Sixty times a year, a harvester head's frame needs a tie between the roof of its saw box and a shelf 275 mm above it, because a delimbing knife pivots between the two and can press either one up or down with 34 kN when it meets a branch. The tie stands upright on a slanting line with 329 mm of room between the back plate and the cast spine. Two hoses, 22 mm thick and with fittings of about 26 mm, must pass through it to the knife's cylinder, 95 mm above the roof and roughly 55 and 220 mm from the back plate's end. The knife's pin stands beyond the tie, 412 mm along the line from the same end and 94 to its side. A web and a side plate also hold the shelf, and a hole of 110 in it, through which the hoses come down, leaves the tie's top edge bare from about 70 to 172 mm.

The load runs up or down between roof and shelf, but beside the wall. A flat wall, welded along the roof and along the shelf on both sides of its hole, takes the force and the bending along its own length. The tilt across it, 34 kN x 89 mm = 3.0 kNm, is more than a thin wall can take, and is left to the web and the side plate that also hold the shelf.

The wall fills the height of 275 and is 323 long. Its ends are square and the line slants by 17 degrees, so the thickness takes up 3 of the 329. A wall of 326 would have only 0.1 left to fit it between back plate and spine; this one stops 3 shorter at the spine's end, and so has 3 to spare.

The hoses get two holes of 56, wide enough to pass a fitting through and to let the hose move with its cylinder. At their height 323 - 112 = 211 of wall is left. With a thickness of 10 that gives 34,000 / 2,110 = 16 MPa. The pin stands 238 along the line from the centre of that section, whose modulus is 129,000 mm³, so bending adds 34,000 x 238 / 129,000 = 63 MPa at the spine's end. That makes 79 MPa if no other plate helps, against a yield point of 355. The stress alone would allow thinner plate; 10 keeps the wall stiff and takes a sound fillet weld against the heavier plates above and below.

It is laser cut from S355 like its neighbours and needs no machining.

CAD program (build123d, mm):

```python
"""Low wall, drawn lying flat: x runs from its end at the back plate, y up from the roof, z toward the knife's pin."""

from build123d import *

BACK_X, BACK = -20, 15
CENTRE_X = 310
LOW_DECK_Z = 250
DECK = 20
FOOT_Z = LOW_DECK_Z + DECK
SHELF_Z = 545
WALL = 10
LOWER_CYLINDER_Z = 357


def holes(places, d):
    with Locations(*places):
        Circle(d / 2, mode=Mode.SUBTRACT)


def apart(a, b):
    return (Vector(a) - Vector(b)).length


LOW_WALL = [(BACK_X + BACK + 3, -190), (CENTRE_X, -285)]
FIT = 3  # off the spine's end: room to fit square ends on a slanting line

with BuildPart() as wall:
    with BuildSketch():
        Rectangle(apart(*LOW_WALL) - FIT, SHELF_Z - FOOT_Z, align=Align.MIN)
        holes([(along, LOWER_CYLINDER_Z - FOOT_Z + 8) for along in (55, 220)], 56)
    extrude(amount=WALL)

result = wall.part
```
